On a motor's shaft, a lock nut clamps a row of parts together. This one passes the clamp from a ball bearing to a brake hub and fixes their distance. That sets how far the springs behind the bearing are pressed, at 210 N/mm. Datum: the bearing's front face.

- Bearing: inner ring from 30 to 40.4 mm diameter, with 1.1 mm rounded at its bore.
- Brake hub: flat face at 27 mm, from 35 to 48 mm diameter, cut by a 10 mm keyway that reaches radius 20.8.
- Shaft: 30 mm, ground.
- The brake's fixed body surrounds the piece: bore 38 mm from 1 to 4 mm, and 50 mm beyond. It must not be touched at 4,000 rpm.
- Load: the nut's clamp, plus 500 N from the bearing's spring.
- Wanted: 6,000 a year, dry and inside a closed housing.

The two ends ask for different diameters. At the bearing, the brake's 38 mm bore limits the sleeve to 36 mm, which leaves 1 mm all round and still bears on the inner ring. At the hub, 36 mm would touch only a 0.5 mm wide ring, because the hub's face starts at 35 mm. A flange of 44 mm, 3 mm thick, gives it a proper seat beyond the keyway and runs 3 mm clear inside the 50 mm bore.

It is turned from free-cutting steel, small end first, then turned round and faced to 27 mm. An error of 0.1 mm in that length changes the springs' force by 21 N. The bore is 0.06 mm over the shaft's nominal 30 mm, so the faces align the piece and not the bore. Both bore edges are chamfered by 0.5 mm.

The part in build123d (millimetres):

```python
"""Hub spacer."""

import math
from build123d import *

LEAD_IN = 0.5
REAR_BEARING = (30, 62, 16, 40.4, 54, 9.5)  # ISO 15, 6206
REAR_BEARING_Z = -164  # its outer face
SPACER_D, SPACER_FLANGE_D, SPACER_FLANGE_T, SPACER_PLAY, SPACER_EDGE = 36, 44, 3, 0.06, 0.3
BRAKE_HUB_Z, BRAKE_HUB_L = -100, 21


def outline(corners, z=0):
    """A face at height z through corners (x, y) or (x, y, radius)."""
    points = [c[:2] for c in corners]
    clockwise = sum(a[0] * b[1] - a[1] * b[0] for a, b in zip(points, points[1:] + points[:1])) < 0
    with BuildSketch() as flat:
        Polygon(*(points[::-1] if clockwise else points), align=None)
        for radius in sorted({c[2] for c in corners if len(c) > 2}):
            spots = [c[:2] for c in corners if c[2:] == (radius,)]
            fillet([v for v in flat.vertices() if any(math.dist((v.X, v.Y), s) < 1e-4 for s in spots)], radius)
    return flat.sketch.face().moved(Pos(0, 0, z))


def section(corners):
    """Half a section through corners (r, z) or (r, z, radius), to revolve about z."""
    return Plane.XZ * outline(corners)


def hub_spacer_corners():
    """Half its section, from the bore at the brake's hub round the outside to the bore at the bearing."""
    bore, r, flange = (REAR_BEARING[0] + SPACER_PLAY) / 2, SPACER_D / 2, SPACER_FLANGE_D / 2
    length = BRAKE_HUB_Z - BRAKE_HUB_L - REAR_BEARING_Z - REAR_BEARING[2]
    return [(bore, length - LEAD_IN), (bore + LEAD_IN, length), (flange - SPACER_EDGE, length), (flange, length - SPACER_EDGE), (flange, length - SPACER_FLANGE_T),
            (r, length - SPACER_FLANGE_T, 0.4), (r, SPACER_EDGE), (r - SPACER_EDGE, 0), (bore + LEAD_IN, 0), (bore, LEAD_IN)]


with BuildPart() as spacer:
    revolve(section(hub_spacer_corners()), Axis.Z)

result = spacer.part
```
